Design the hollow rotor shaft of a robot joint: up to 1.2 Nm at 3,030 rpm, with a slowly turning 12.7 mm tube through its middle. Along the axis, from the joint's parting plane, it carries these parts:

a seal lip for 18 mm at -0.8 to 0, which the shaft enters blind and against the lip; a gear's wave generator, bore 18, from 0.5 to 11; a second seal, for 20 mm, at 25.5 to 28.5; a ball bearing 20 x 32 x 7 from 29 to 36; a magnet rotor, bore 23, from 38.5 to 58.5; the same bearing again from 60.1 to 67.1; and two brake rings, bore 18, from 71 to 79.1.

The bearings' inner rings are 23.8 mm across. Both seals, the generator and the front bearing come from the low end, the rest from the high end. It runs in grease at one end. 5,000 a year, two per robot.

The diameters step up from both ends to a collar in the middle, so every part slides over smaller seats to its own. The shaft is turned from C45, then hardened and ground, because two seal lips run on it.

The 24.5 mm collar, 1.5 mm thick, stops the rotor at 38.5. Steps of 23 mm in front and 22.2 mm at the rear stop the bearings and touch only their inner rings. Generator and rotor seats are ground 0.03 mm over their bores, the brake rings' seat 0.04 mm and the journals 0.01 mm.

A 14 mm bore clears the inner tube by 0.65 mm all round. Behind the nose's ramp the thinnest wall, at the 18 mm ends, is 2 mm; at 1.2 Nm it sees 1,200 / 726 mm³ = 1.7 MPa.

The nose meets its seal blind, so it starts with a ramp 0.7 mm high and 1.5 mm long, which lifts the lip instead of folding it. Journals and rotor seat have ramps of 0.4 by 1 mm on the side that their part comes from.

The model, in FreeCAD:

```python
"""Large motor shaft."""

import FreeCAD as App
import Part
from FreeCAD import Vector

PRESS = 0.03  # interference of a ground seat in a bought part's bore
HUB_PRESS = 0.04
BEARING_FIT = 0.01  # by which seats of bearings and dowels are tight or loose
LEAD_IN = 0.4
RAMP, RAMP_LENGTH = 0.4, 1  # the lead-in of a shaft's seat, gentle enough for a seal's lip
NOSE_RAMP, NOSE_RAMP_LENGTH = 0.7, 1.5  # a shaft's nose enters its seal against the lip
SEAL_WIDTH = 3
SHIELD = 4
SHIELD_LIP = 1.4
CLUTCH_ROOM, LINING = 1.4, 0.5  # working height of the brake's wave spring; a friction washer
HUB_LIFT = 0.5
HUB_FLANGE = 1.2
STAR = 1.52
CLUTCH = STAR + 2 * LINING + CLUTCH_ROOM
ENCODER_RING = 1.8


class ShaftSize:
    """A motor shaft with the bearings, brake and encoders that ride on it"""

    def __init__(self, journal_d, bearing_width, nose_d, rotor_seat_d, bore_d, preload_room):
        self.journal_d = journal_d
        self.bearing_width = bearing_width
        self.nose_d = nose_d
        self.rotor_seat_d = rotor_seat_d
        self.bore_d = bore_d
        self.preload_room = preload_room


class JointSize:
    """One size of joint. Heights run from the housing's output end toward the cap."""

    def __init__(self, spline, ring, brim, shaft, stack_z, deck_z):
        self.spline = spline
        self.shaft = shaft
        self.stack_z = stack_z
        self.outer_ring_z = spline + 1
        self.web_z = self.outer_ring_z + ring + brim
        self.front_bearing_z = self.web_z + SEAL_WIDTH + 0.5
        self.shield_z = deck_z + SHIELD
        self.preload_z = self.shield_z - SHIELD_LIP - shaft.preload_room
        self.rear_bearing_z = self.preload_z - shaft.bearing_width
        self.clutch_z = self.shield_z + HUB_LIFT + HUB_FLANGE
        self.motor_ring_z = self.clutch_z + CLUTCH + HUB_FLANGE


HEAVY = ShaftSize(journal_d=20, bearing_width=7, nose_d=18, rotor_seat_d=23, bore_d=14, preload_room=2)
LARGE = JointSize(spline=8, ring=13.5, brim=3, shaft=HEAVY, stack_z=38.5, deck_z=66.5)


def shaft_steps(j):
    """(diameter, from, to): wave generator, front bearing, shoulder, collar, rotor, rear bearing, brake."""
    s = j.shaft
    diameters = (s.nose_d + PRESS, s.journal_d + BEARING_FIT, s.rotor_seat_d, s.rotor_seat_d + 1.5,
                 s.rotor_seat_d + PRESS, s.journal_d + BEARING_FIT, s.nose_d + HUB_PRESS)
    heights = (0.3 - SEAL_WIDTH, j.spline + 3, j.front_bearing_z + s.bearing_width, j.stack_z - 1.5, j.stack_z,
               j.rear_bearing_z, j.shield_z + HUB_LIFT, j.motor_ring_z + ENCODER_RING)
    return list(zip(diameters, heights, heights[1:]))


j = LARGE
grinding_stock = 0

outside, ramp = [], RAMP_LENGTH * (1 + grinding_stock / RAMP)
for (d, low, high), side in zip(shaft_steps(j), (0, -1, 0, 0, 1, 1, 0)):
    r, foot = d / 2 + grinding_stock, d / 2 - RAMP
    outside += [(foot, low), (r, low + ramp)] if side < 0 else [(r, low)]
    outside += [(r, high - ramp), (foot, high)] if side > 0 else [(r, high)]
bore, (nose_r, tip), (last_r, top) = j.shaft.bore_d / 2, outside[0], outside[-1]
rise = NOSE_RAMP + grinding_stock
nose = [(nose_r - rise, tip), (nose_r, tip + NOSE_RAMP_LENGTH * rise / NOSE_RAMP)]
lead_in = LEAD_IN + grinding_stock
end = [(last_r, top - lead_in), (last_r - lead_in, top)]

corners = [(bore, tip), *nose, *outside[1:-1], *end, (bore, top)]
points = [Vector(r, 0, z) for r, z in corners]
section = Part.Face(Part.makePolygon(points + points[:1]))
result = section.revolve(Vector(0, 0, 0), Vector(0, 0, 1), 360)
Part.show(result)
```
